- The second link of a front derailleur's parallelogram; it also ends the travel both ways and takes the return spring's torque.
- Datum: upper pivot axis. Levels run along it, forward positive.
- Upper pivot: 6 mm journal behind a thrust face at level 5.2, with a flanged lined bush 6 × 7 × 10, flange 0.5 mm.
- Lower pivot: 4 mm pin, 23.5 mm away, with a 4 × 5 × 4 bush; a cage ear faces it at level −0.4.
- At rest the foot leans 5° inboard; it swings up to 33° outboard.
- Two limit screws with domed tips, 4 mm across, at level 2.2. They point down and inboard, 46° below horizontal, and pass 7 mm either side of the pivot. Measured back along the screw, the upper tip stands 4.5 mm from the pivot at rest, and the lower one 1.9 mm at 21° of swing.
- Stop load: 470 N.
- Return spring: 13 mm coil round the lower pin, from level −5.1 rearward. Its straight 12 mm front leg, at level −5.9, brings 1.0 N m.
- Outdoors; 30,000 a year.

The stops decide this shape. Two wings stand out from the upper boss, and each has a milled face that meets its screw 7 mm from the pivot. The faces are square to the screws at rest and at 21° of swing, the two places where the link normally stops. They are cut down to level −0.3, 0.5 mm behind the 4 mm tips. The upper face doesn't cover its whole tip: it ends 7.8 mm out from the pivot, and the tip reaches 9 mm. Only the middle of the dome bears, 0.8 mm inside that edge.

The link is forged in 6061-T6 and anodised. The shank is 6.5 × 4.6 mm. At the 3.3 N m that the stop load brings, it has around 90 MPa where it leaves the boss.

A peg 12 mm above the lower bore catches the spring's leg. It reaches back to level −9, past the full width of the wire. The leg presses it with about 1,000 / 8.5 = 120 N.

The eye is 4.2 mm long for the 4 mm bush and runs 0.2 mm behind the cage's ear. Both bores are made in one set-up, which keeps the pivots parallel.

CAD program (CadQuery, mm):

```python
"""Inner link."""

from math import acos, atan2, cos, degrees, radians, sin, tan
import cadquery as cq


def polar(length, angle):
    return cq.Vector(length * cos(radians(angle)), length * sin(radians(angle)))


DRAFT, STOCK = 3, 1.1  # of the forgings, and on their milled faces
LEAN = tan(radians(DRAFT))
LINK = 23.5  # between a link's centres
REST, WORKING, SWING = 5, 21, 33  # lean of the links on the low stop; their swing to the large ring, and for the full 13 mm of stroke
SPAN, SLOPE = 20.5, 46  # from the outer to the inner pivots, and the fall of that line
INNER_SEAT = 5.2  # the body's face under the link
BUSH_BORE = 6
BUSH_L = 10
PIN_D = 4
BUSH_WALL = 0.5
END_PLAY = 0.2
BUSH_D, PIN_BUSH_D, BOSS_L = BUSH_BORE + 2 * BUSH_WALL, PIN_D + 2 * BUSH_WALL, BUSH_L - BUSH_WALL
INNER_FACE = INNER_SEAT - BUSH_WALL - END_PLAY / 2  # the link's front face
LIMIT_OFF = 7
LIMIT_SUNK = (0, 1)
LIMIT_L = 16
TIP_R = 4
PIVOT, FOOT = cq.Vector(0, 0), cq.Vector(0, -LINK)
BOSS_R = 5
INNER_PARTING, EYE_R, EYE_REAR, EYE_FRONT, SHANK_W, SHANK_T = -2, 4.2, -4.8, -0.6, 6.5, 4.6
WING_OUT, WING_R, WING_PROUD, WING_REAR, WING_FRONT = (6.6, 8), 1.8, 0.8, -3.8, 4.2
NOTCH_D, NOTCH_FLOOR, NOTCH_SPAN, INNER_SPOT_R = 3, -0.3, (5.3, 11.5), 6
STOP_WAYS = (90 - SLOPE - REST, 270 - SLOPE - REST + WORKING)  # the stop faces stand square to their screws on the small and on the large ring
SPRING_PEG, SPRING_PEG_R, SPRING_PEG_LEVEL = 12, 1.8, -9


def belt(*circles):
    """The outline of a belt that runs anticlockwise round circles (centre, radius)."""
    following = circles[1:] + circles[:1]
    ways = []  # from the centres to the straight runs
    for (a, ra), (b, rb) in zip(circles, following):
        step = b - a
        ways.append(degrees(atan2(step.y, step.x) - acos((ra - rb) / step.Length)))
    centre, radius = circles[0]
    start = centre + polar(radius, ways[0])
    outline = cq.Workplane("XY").moveTo(start.x, start.y)
    for (centre, radius), way, next_way in zip(following, ways, ways[1:] + ways[:1]):
        turn = (next_way - way) % 360
        first, middle, last = (centre + polar(radius, way + turn * part) for part in (0, 0.5, 1))
        outline = outline.lineTo(first.x, first.y).threePointArc((middle.x, middle.y), (last.x, last.y))
    return outline.close()


def drafted(outline, parting, low, high, edge):
    """A forging's outline, drafted from its parting plane down to low and up to high, with rounded edges."""
    upper, lower = (
        cq.Workplane("XY").add(outline).toPending()
        .extrude(depth, taper=DRAFT)
        .faces(">Z").edges().fillet(edge)
        for depth in (high - parting, parting - low)
    )
    return upper.union(lower.mirror("XY")).translate((0, 0, parting))


def spot(place, level, radius, up):
    """What a cutter takes above (1) or below (-1) a level."""
    return cq.Workplane("XY", origin=(place.x, place.y, level)).circle(radius).extrude(7 * up)


def peg(place, radius, root, tip):
    outline = cq.Workplane("XY").circle(radius + (root - tip) * LEAN)
    return drafted(outline, root, tip, root + 1.5, 0.8).translate(place)


def on_stop(high, out, proud):
    """A place on the inner link: out from the pivot along the low (0) or high (1) stop face, and proud of that face."""
    tilt = radians(SWING - WORKING) * high  # of the face to its screw, as that stands
    back = (SPAN - LIMIT_L - LIMIT_SUNK[high] + TIP_R) * cos(tilt) - LIMIT_OFF * sin(tilt) - TIP_R + proud
    return polar(out, STOP_WAYS[high]) + polar(back, STOP_WAYS[high] + (-90 if high else 90))


def notch_ends(high):
    """The path of the cutter that makes a stop face."""
    return [on_stop(high, out, NOTCH_D / 2) for out in NOTCH_SPAN]


def inner_link_forging():
    low, high = ((on_stop(k, WING_OUT[k], WING_PROUD - WING_R), WING_R) for k in (0, 1))
    root = (PIVOT, BOSS_R - 0.5)
    boss = drafted(cq.Workplane("XY").circle(BOSS_R), INNER_PARTING, INNER_FACE - BOSS_L - STOCK, INNER_FACE + STOCK, 1)
    wings = drafted(belt(root, high, root, low), INNER_PARTING, WING_REAR, WING_FRONT, 1)
    shank = drafted(
        belt((FOOT, SHANK_W / 2), (PIVOT, SHANK_W / 2)),
        INNER_PARTING, INNER_PARTING - SHANK_T / 2, INNER_PARTING + SHANK_T / 2, 1,
    )
    eye = drafted(cq.Workplane("XY").circle(EYE_R), INNER_PARTING, EYE_REAR - STOCK, EYE_FRONT + STOCK, 1.5).translate(FOOT)
    spring_peg = peg(FOOT + cq.Vector(0, SPRING_PEG), SPRING_PEG_R, INNER_PARTING, SPRING_PEG_LEVEL)
    return boss.union(wings).union(shank).union(eye).union(spring_peg)


link = inner_link_forging()
for place, front, rear in ((PIVOT, INNER_FACE, INNER_FACE - BOSS_L), (FOOT, EYE_FRONT, EYE_REAR)):
    link = link.cut(spot(place, front, INNER_SPOT_R, 1)).cut(spot(place, rear, INNER_SPOT_R, -1))
for high in (0, 1):  # the two stop faces
    notch = belt(*[(end, NOTCH_D / 2) for end in notch_ends(high)]).extrude(10)
    link = link.cut(notch.translate((0, 0, NOTCH_FLOOR)))
for place, d in ((PIVOT, BUSH_D), (FOOT, PIN_BUSH_D)):
    link = link.cut(cq.Workplane("XY", origin=(place.x, place.y, 0)).circle(d / 2).extrude(10, both=True))

result = link
```
